Background: a servo motor drives a toothed belt through this pulley and its shaft. Datum: middle of the belt, on the shaft's axis.

- Belt: S3M, 3 mm pitch, 15 mm wide, half a turn of wrap; it must advance 54 mm a turn
- Bearings: 12 mm bore; one from 10.3 to 16.3 mm above, one from 10.3 to 18.3 mm below
- Between teeth and each bearing: a loose belt flange, 12.04 mm bore, 2.3 mm thick, which needs a shoulder
- Coupling hub: 12 mm clamp bore, from 21 to 32 mm below
- Torque 0.64 N m continuous, 1.9 N m peak; 2,222 rpm
- Belt pull up to 660 N
- 10,000 h of running with many reversals
- 1,200 a year

54 mm a turn at 3 mm pitch means eighteen teeth. Their tips are 16.4 mm across and their roots 14.0 mm, too small to bore for a 12 mm shaft with any useful wall. So pulley and shaft are one piece, 48.3 mm long.

The teeth fill the 16 mm left between the two flanges. The 12 mm journals leave a full 1 mm shoulder below the tooth roots for the flanges to bear on.

Aluminium is strong enough. Peak torque gives 16 × 1,900 / (π × 12³) = 5.6 MPa. The lower bearing's 318 N, 6.3 mm from the end of the teeth, bends the journal with 2.0 N m, or 12 MPa.

The blank is bought bar with hobbed teeth, so no teeth are cut here. Extruded bar would not do: at this size it varies by about 0.2 mm across, and the pulley's tips may vary by only 0.05 mm. Both journals are turned in one chucking: 12.01 mm for a press fit in the bearings, 11.98 mm for the coupling. Hard anodising protects the teeth from wear. The journals are masked for it: a 0.03 mm coat would bring 12.01 mm to 12.04 mm, too tight for the bearings and the flanges.

The part in CadQuery (millimetres):

```python
"""Drive pulley."""

import math
import cadquery as cq

LEAD = 0.5                                             # lead-in on seats, spigots and shafts
PITCH = 3
TEETH = 18
BELT_Z = 33
TURN = PITCH * TEETH
PITCH_R = TURN / (2 * math.pi)
CORD_DEPTH = 0.38                                      # from the pitch line to the land between the teeth
PULLEY_R = PITCH_R - CORD_DEPTH
TOOTH_W = 1.95
GROOVE_W, GROOVE_DEPTH, TIP_R = TOOTH_W + 0.1, 1.2, 0.28
TEETH_W = 16
RIM_T = 1.2
LOWER_BEARING, UPPER_BEARING = (12, 28, 8), (12, 24, 6)             # 6001 and 6901
SHAFT_D = 12
BOSS_T = 1.1
BEARING_PRESS = 0.01
LOWER_TOP = BELT_Z - TEETH_W / 2 - RIM_T - BOSS_T
LOWER_Z, UPPER_Z = LOWER_TOP - LOWER_BEARING[2], 2 * BELT_Z - LOWER_TOP
UPPER_TOP = UPPER_Z + UPPER_BEARING[2]
IDLER_END = UPPER_TOP - BELT_Z
JAW_GAP = 13
SHAFT_PROUD = 1
MOUNT_Z = -39
MOUNT_STEP = 2
MOTOR_SHAFT_L = 30
MOTOR_Z = MOUNT_Z - MOUNT_STEP
COUPLING_Z = MOTOR_Z + MOTOR_SHAFT_L - SHAFT_PROUD
SHAFT_Z = COUPLING_Z + JAW_GAP


def flank(width, top, depth):
    """Three points (half width, depth below the land) on the flank of an S3M tooth or groove."""
    return [(math.sqrt(TOOTH_W ** 2 - (v + CORD_DEPTH) ** 2) - TOOTH_W + width / 2, v) for v in (top, (top + depth) / 2, depth)]


def tooth_groove():
    """An S3M groove in a land that looks toward -y, PULLEY_R from the origin."""
    right = [(u, v - PULLEY_R) for u, v in flank(GROOVE_W, -CORD_DEPTH, GROOVE_DEPTH)]
    left = [(-u, v) for u, v in right]
    return (
        cq.Workplane("XY")
        .moveTo(*right[0])
        .threePointArc(right[1], right[2])
        .lineTo(*left[2])
        .threePointArc(left[1], left[0])
        .close()
        .val()
    )


def pulley_section():
    """The toothed section of the pulley."""
    groove = tooth_groove()
    section = cq.Sketch().circle(PULLEY_R)
    for i in range(TEETH):
        section = section.face(groove.rotate(cq.Vector(0, 0, 0), cq.Vector(0, 0, 1), i * 360 / TEETH), mode="s")
    return (
        section.vertices()
        .filter(lambda v: math.hypot(v.X, v.Y) > PULLEY_R - 0.01 and abs(v.Y) > 0.01)
        .fillet(TIP_R)
        .reset()
    )


JOURNAL_R = (SHAFT_D + BEARING_PRESS) / 2


def drive_shaft_profile():
    """Origin in the middle of the teeth."""
    end, low, step = (SHAFT_D - 0.02) / 2, SHAFT_Z - BELT_Z, LOWER_Z - BELT_Z
    return [(0, low), (end - LEAD, low), (end, low + LEAD), (end, step - LEAD), (JOURNAL_R, step),
            (JOURNAL_R, IDLER_END - LEAD), (JOURNAL_R - LEAD, IDLER_END), (0, IDLER_END)]


shaft = cq.Workplane("XZ").polyline(drive_shaft_profile()).close().revolve(360, (0, 0, 0), (0, 1, 0))
teeth = cq.Workplane("XY").placeSketch(pulley_section()).extrude(TEETH_W / 2, both=True)

result = teeth.union(shaft)
```
